Spray is poured many times a day into the blown HDPE tank of a farm drone, through a round mouth 50 mm across in a level top with a 3 mm wall. This piece makes that mouth easier to hit and carries the screw cap. Taking the tank's top as datum, the cap's flat gasket presses on a rim 22 mm up, between 70 and 76 mm in diameter, and its skirt comes down to 2.2 mm. The cap's thread is right-hand, 80 mm over the neck's crests, with 6 mm pitch and two turns. The joint to the tank must stay tight against pesticides and a fallen canister's knock. One goes on each of 10,000 drones a year.

HDPE is the natural choice, because it welds to the tank and leaves no seal to perish. A spigot 49.2 mm across drops 2.5 mm into the mouth and centres the piece, and a flat foot round it is the weld face.

From the foot the wall flares to 76 mm outside, so that the operator pours into a 70 mm opening that narrows to 44 mm. The last of the funnel, from 60 mm across to 44 mm, falls by 1 mm, at 7°, so that it drains into the tank; on a level shelf spray would stay behind. The slope leaves 3.5 mm of wall under its outer edge. Elsewhere the wall is about 3 mm thick, which makes the rim wide enough for the gasket.

The thread ridge stands 2 mm proud with a 1.8 mm crest. Its outside position lets the mould's halves meet along the neck and open sideways, so no core has to unscrew. Slides from the two ends form the funnel and the spigot's bore.

CAD program (CadQuery, mm):

```python
"""Filler neck. A threaded funnel, centred in the tank's mouth and welded on. The tank's top is at z = -4."""

from math import radians, tan
import cadquery as cq

FLANK = 25
NECK_R = 35
MOUTH_D = 50
FUNNEL_H = 4
THREAD_R = 38
THREAD_H = 18
THREAD_PITCH = 6
THREAD_DEPTH, THREAD_CREST_W, THREAD_START, THREAD_TURNS = 2, 1.8, 2.5, 2  # 80 x 6


def turned(profile):
    """Points (r, z) revolved about z."""
    return cq.Workplane("XZ").polyline(profile).close().revolve(360, (0, 0, 0), (0, 1, 0))


def helix_band(crest_r, crest_w, foot_r, z0, turns, pitch):
    """A right-hand trapezoidal ridge or groove, in half turns; its middle passes +x at z0."""
    foot_w = crest_w + 2 * abs(crest_r - foot_r) * tan(radians(FLANK))
    section = [(crest_r, -crest_w / 2), (crest_r, crest_w / 2), (foot_r, foot_w / 2), (foot_r, -foot_w / 2)]
    path = cq.Wire.makeHelix(pitch, pitch / 2, crest_r)
    half = cq.Workplane("XZ").polyline(section).close().sweep(path, isFrenet=True)
    return [half.rotate((0, 0, 0), (0, 0, 1), 180 * k).translate((0, 0, z0 + k * pitch / 2)) for k in range(round(2 * turns))]


def funnel_room():
    """Its floor falls by 1 to the mouth, and drains."""
    return [(THREAD_R - 3, THREAD_H), (THREAD_R - 3.3, 1.5), (NECK_R - 5, 3.5 - FUNNEL_H)]


result = turned([
    (MOUTH_D / 2 - 0.4, -2.5 - FUNNEL_H),
    (MOUTH_D / 2 - 0.3, -FUNNEL_H),
    (NECK_R - 4, -FUNNEL_H),
    (THREAD_R, -0.5),
    (THREAD_R, THREAD_H),
    *funnel_room(),
    (MOUTH_D / 2 - 3, 2.5 - FUNNEL_H),
    (MOUTH_D / 2 - 2.8, -2.5 - FUNNEL_H),
])
for band in helix_band(THREAD_R + THREAD_DEPTH, THREAD_CREST_W, THREAD_R - 0.3, THREAD_START, THREAD_TURNS, THREAD_PITCH):
    result = result.union(band)
```
